- This is the port door of a 300 mm wafer load port. It closes the tool's opening and takes the pod's door with it.
- Datum: the middle of its front face; y runs into the tool.
- The frame's opening is 370 × 319 with 22 mm corners. The frame's back is at y 8, flat all round, and a rubber lip seals on it in a 3 mm gap.
- Two key bushes, 16 outside, stand at x ±129, z 0. In front of each turns a 16.6 mm collar, 1.9 thick.
- Two 44 mm suction cups stand at (-70, 105) and (70, -105), seated 6 behind the face, on holders with 17 mm pilots.
- An arm 204 wide carries the door from behind, below z -128.
- The rear also carries the latch drive, finger motors and a circuit board.
- An M4 screw at (-60, 147) clamps the door's earth terminal to the rear.
- A pod pushes on the middle with 100 N. The door is lifted at every cycle, in clean air.
- Build rate: 600 a year.

Flatness and exact bores decide this part, so it is milled from one aluminium plate, 14 thick, and anodised black. The anodising insulates, so it is spot-faced off under the earth terminal.

The front is 366 × 315, which leaves 2 all round in the opening. From y 11 a 3 mm flange runs out 12 further. It stands 3 behind the frame's back and so forms the seat for the rubber lip.

The arm holds only the lower edge. The pod's push gives 100 N × 128 mm = 12.8 N m there, small for a plate this wide. Stiffness matters more than strength, so the plate stays full depth along the arm. Higher up, six pockets leave a 5 mm skin and save about 0.6 kg on the lift.

The key bores are 15.98 for a press fit, with a shallow recess for the collars. The cups get recesses 47 across and 6 deep. All threads are blind from the rear, so only keys and cups break the face.

CAD program (FreeCAD, mm):

```python
"""Door plate. SEMI E62 port door."""

import FreeCAD as App
import Part
from FreeCAD import Vector

RIGHT, LEFT, BACK, FRONT, UP, DOWN = Vector(1, 0, 0), Vector(-1, 0, 0), Vector(0, 1, 0), Vector(0, -1, 0), Vector(0, 0, 1), Vector(0, 0, -1)
SIDES = (-1, 1)
WASHER_T = 0.8
PRESS = 0.02
KEY_X = 129
CUPS = [(-70, 105), (70, -105)]
CUP_D = 44
LATCH_STROKE = 40
DOOR_W = 366
DOOR_H = 315
DOOR_R = 20
DOOR_CHAMFER = 1
BUS_D = 4.5
LEAD_D = 3
FIBRE_D = 1.5
TUBE_D = 4
CLIP_ARM = 9
CLIP_T = 1.6
MOUNT_FLOOR = 2
LUG_T = 0.8
EARTH_D = 4
DOOR_ENTRY_X, DOOR_ENTRY_Z, BUS_RISER_X, LATCH_RISER_X, RISER_Z = 145, -151, -91, -54, {"below": -22, "above": 40}  # in the door, the risers pass under the latch rod
FIBRE_X = 167
FIBRE_RUN_Z = 68
BOARD_SPACER = 13
DOOR_STEP = 11
DOOR_T = 14
DOOR_LAP = 12
DOOR_SKIN = 5
CUP_SEAT = 6
DOOR_POCKETS = [(-172, -100, 45, 120), (100, 172, 45, 120), (-34, 34, 76, 135), (40, 90, 40, 82), (-36, 40, -88, -25), (95, 150, -75, -22)]
KEY_COLLAR_D = 16.6
KEY_BUSH_D = 16
HOLDER_PILOT_D = 17
ARM_T = 20
LID_POSTS = [(s * 160, z) for s in SIDES for z in (-105, 135)]
LATCH_STOP_D = 8
THROW = LATCH_STROKE / 2  # the rod runs this far above the keys, so the levers swing 45 degrees each way
BAR_END = KEY_X + 11
BAR_TAB = 29
LATCH_THRUST_X = 50
DOOR_BOARD_Z, DOOR_BOARD_W, DOOR_BOARD_H = 118, 100, 60
FINGER_X = 110
FINGER_MOTOR_Z = 126
FLAG_Z = 22.5
FLAG_REACH = 16
AMPLIFIER_T = 10
THRUST_WALL = 14
BRACKET_T = 9
BRACKET_HALF = 10.5
DOWEL_D = 6
SENSOR_SIZE, SENSOR_L = 12, 28  # each end sensor sees its target through its top
SPACER_STUD = 6
FORK_FOOT_T = 3


def frame_at(origin, z, x=RIGHT):
    """A place whose z axis points along z."""
    return App.Placement(Vector(*origin), App.Rotation(x, z.cross(x), z, "ZXY"))


def grid(across, along):
    return [(a * across / 2, b * along / 2) for a in SIDES for b in SIDES]


class Guide:
    """A miniature profile rail and its block, by catalogue sizes."""

    def __init__(self, length, pitch, seat):
        self.length = length
        self.pitch = pitch
        self.seat = seat

    @property
    def holes(self):
        count = int(self.length // self.pitch) + 1
        return [(0, (k - (count - 1) / 2) * self.pitch, self.seat) for k in range(count)]


LATCH_GUIDE = Guide(95, 25, 3.5)  # bears 36 N m; one jammed key puts 26 on it
HERE = App.Placement()
ARM_DOWELS = [(s * 45, DOOR_T, -143) for s in SIDES]
LATCH_RAIL = frame_at((0, DOOR_T, THROW), BACK, UP)
FINGER_SENSORS = [frame_at((s * (FINGER_X + FLAG_REACH), DOOR_T, FINGER_MOTOR_Z + FLAG_Z), BACK, Vector(0, 0, s)) for s in SIDES]
FINGER_MOTORS = [App.Placement(Vector(s * FINGER_X, DOOR_T + BRACKET_HALF, FINGER_MOTOR_Z), App.Rotation()) for s in SIDES]
DOOR_BOARD = frame_at((0, DOOR_T + BOARD_SPACER, DOOR_BOARD_Z), BACK, LEFT)
DOOR_BOARD_HOLES = grid(DOOR_BOARD_W - 10, DOOR_BOARD_H - 10)
LATCH_SENSORS = [frame_at((s * THROW, DOOR_T, THROW + BAR_TAB - SENSOR_SIZE + SENSOR_L / 2), BACK) for s in SIDES]
AMPLIFIER = frame_at((72, DOOR_T, DOOR_BOARD_Z), BACK)
DOOR_EARTH = frame_at((-60, DOOR_T, 147), BACK, LEFT)
PITCH = {2.5: 0.45, 3: 0.5, 4: 0.7, 5: 0.8, 6: 1, 8: 1.25, 10: 1.5}


class Screws:
    """A set of like screws: the way they point, where their heads bear, and the places at which the set stands."""

    def __init__(self, d, length, way, seats, places=(HERE,)):
        self.d = d
        self.length = length
        self.way = way
        self.seats = seats
        self.places = places


class Holders:
    """Like holders at named places, each on one screw: tie mounts, whose bundle runs along x, or P-clips for a line d across, whose arm does."""

    def __init__(self, places, d=0, screw_l=6):
        self.places = places
        self.d = d
        self.screw_l = screw_l

    @property
    def screws(self):
        return Screws(3, self.screw_l, DOWN, [(CLIP_ARM, 0, CLIP_T) if self.d else (0, 0, MOUNT_FLOOR)], list(self.places.values()))


DOOR_MOUNTS = Holders({name: frame_at((x, DOOR_T, z), BACK, UP) for name, x, z in (("cup", BUS_RISER_X, 85), ("left", -143, 129), ("right", 143, 129))})
DOOR_CABLE_CLIPS, DOOR_TUBE_CLIPS, LATCH_CLIPS, FIBRE_CLIPS = (Holders({key: frame_at((x, DOOR_T, z), BACK, arm) for key, x, z, arm in places}, d) for d, places in (
    (BUS_D, [("entry", -DOOR_ENTRY_X, DOOR_ENTRY_Z, RIGHT), ("inside", -DOOR_ENTRY_X, -105, RIGHT), *[(key, BUS_RISER_X, z, LEFT) for key, z in RISER_Z.items()]]),
    (TUBE_D, [("entry", DOOR_ENTRY_X, DOOR_ENTRY_Z, LEFT), ("across", -20, CUPS[1][1], DOWN), *[(key, CUPS[0][0], z, LEFT) for key, z in RISER_Z.items()]]),
    (LEAD_D, [(key, LATCH_RISER_X, z, RIGHT) for key, z in RISER_Z.items()]),
    (FIBRE_D, [("left", -FIBRE_X, 146, RIGHT), ("right", FIBRE_X, 146, LEFT), ("across 1", -80, FIBRE_RUN_Z, DOWN), ("across 2", -5, FIBRE_RUN_Z, DOWN)])))
DOOR_HOLDERS = [DOOR_MOUNTS, DOOR_CABLE_CLIPS, DOOR_TUBE_CLIPS, LATCH_CLIPS, FIBRE_CLIPS]
DOOR_EARTH_SCREW = Screws(EARTH_D, 8, DOWN, [(0, 0, LUG_T + WASHER_T)], [DOOR_EARTH])
LATCH_SENSOR_SCREWS = Screws(3, 14, DOWN, [(0, 0, 8.5)], LATCH_SENSORS)
FINGER_SENSOR_SCREWS = Screws(3, 8, DOWN, [(s * 3.7, 6.3, FORK_FOOT_T) for s in SIDES], FINGER_SENSORS)
FINGER_BRACKET_SCREWS = Screws(3, 20, FRONT, [(s * 15, 4, BRACKET_T / 2) for s in SIDES], FINGER_MOTORS)
ARM_SCREWS = Screws(5, 20, FRONT, [(x, DOOR_T + ARM_T - 7.5, z) for x in (-90, 0, 90) for z in (-150, -136)])
LID_SCREWS = Screws(4, SPACER_STUD, FRONT, [(x, DOOR_T, z) for x, z in LID_POSTS])
DOOR_BOARD_SCREWS = Screws(3, 6, DOWN, [(x, y, -BOARD_SPACER) for x, y in DOOR_BOARD_HOLES], [DOOR_BOARD])
AMPLIFIER_SCREWS = Screws(3, 16, DOWN, [(0, s * 18, AMPLIFIER_T) for s in SIDES], [AMPLIFIER])
LATCH_RAIL_SCREWS = Screws(3, 10, DOWN, LATCH_GUIDE.holes, [LATCH_RAIL])
LATCH_BRACKET_SCREWS = Screws(4, 35, FRONT, [(LATCH_THRUST_X + THRUST_WALL / 2, DOOR_T + 27.5, z) for z in (-25, -70)])


def prism(x0, x1, z0, z1, radius, start, end):
    """A block from start to end along y, its four corners rounded."""
    box = Part.makeBox(x1 - x0, end - start, z1 - z0, Vector(x0, start, z0))
    return box.makeFillet(radius, [e for e in box.Edges if e.BoundBox.YLength > 0.1])


def door_prism(grown, start, end):
    w, h = DOOR_W / 2 + grown, DOOR_H / 2 + grown
    return prism(-w, w, -h, h, DOOR_R + grown, start, end)


def holes(starts, way, d, depth):
    return [Part.makeCylinder(d / 2, depth, Vector(*start), way) for start in starts]


def tap(body, screws):
    """Tapped holes for a set of screws: two pitches past their tips and drilled two more."""
    pitch = PITCH[screws.d]
    for d, depth in ((screws.d, screws.length + 2 * pitch), (screws.d - pitch, screws.length + 4 * pitch)):
        body = body.cut([Part.makeCylinder(d / 2, depth, place.multVec(Vector(*seat)), place.Rotation.multVec(screws.way))
                         for place in screws.places for seat in screws.seats])
    return body


LATCH_STOPS = [(s * (BAR_END + THROW + LATCH_STOP_D / 2), DOOR_T - 8, THROW) for s in (1, -1)]

piece = door_prism(0, 0, DOOR_STEP)
piece = piece.makeChamfer(DOOR_CHAMFER, [e for e in piece.Edges if e.CenterOfMass.y < 0.01])
piece = piece.fuse(door_prism(DOOR_LAP, DOOR_STEP, DOOR_T)).removeSplitter()
piece = piece.cut([prism(*pocket, 9, DOOR_SKIN, DOOR_T) for pocket in DOOR_POCKETS])
piece = piece.cut(holes([(s * KEY_X, 0, 0) for s in SIDES], BACK, KEY_COLLAR_D + 0.4, 2.5))
piece = piece.cut(holes([(s * KEY_X, 0, 0) for s in SIDES], BACK, KEY_BUSH_D - PRESS, DOOR_T))
piece = piece.cut(holes([(x, 0, z) for x, z in CUPS], BACK, CUP_D + 3, CUP_SEAT))
piece = piece.cut(holes([(x, 0, z) for x, z in CUPS], BACK, HOLDER_PILOT_D, DOOR_T))
piece = piece.cut(holes(ARM_DOWELS, FRONT, DOWEL_D - PRESS, DOOR_T - DOOR_SKIN))
piece = piece.cut(holes(LATCH_STOPS, BACK, LATCH_STOP_D - PRESS, 8))
for screws in (LID_SCREWS, DOOR_BOARD_SCREWS, ARM_SCREWS, LATCH_RAIL_SCREWS, LATCH_BRACKET_SCREWS, LATCH_SENSOR_SCREWS, FINGER_BRACKET_SCREWS,
               FINGER_SENSOR_SCREWS, AMPLIFIER_SCREWS, DOOR_EARTH_SCREW, *[holders.screws for holders in DOOR_HOLDERS]):
    piece = tap(piece, screws)

result = piece.removeSplitter()
Part.show(result)
```
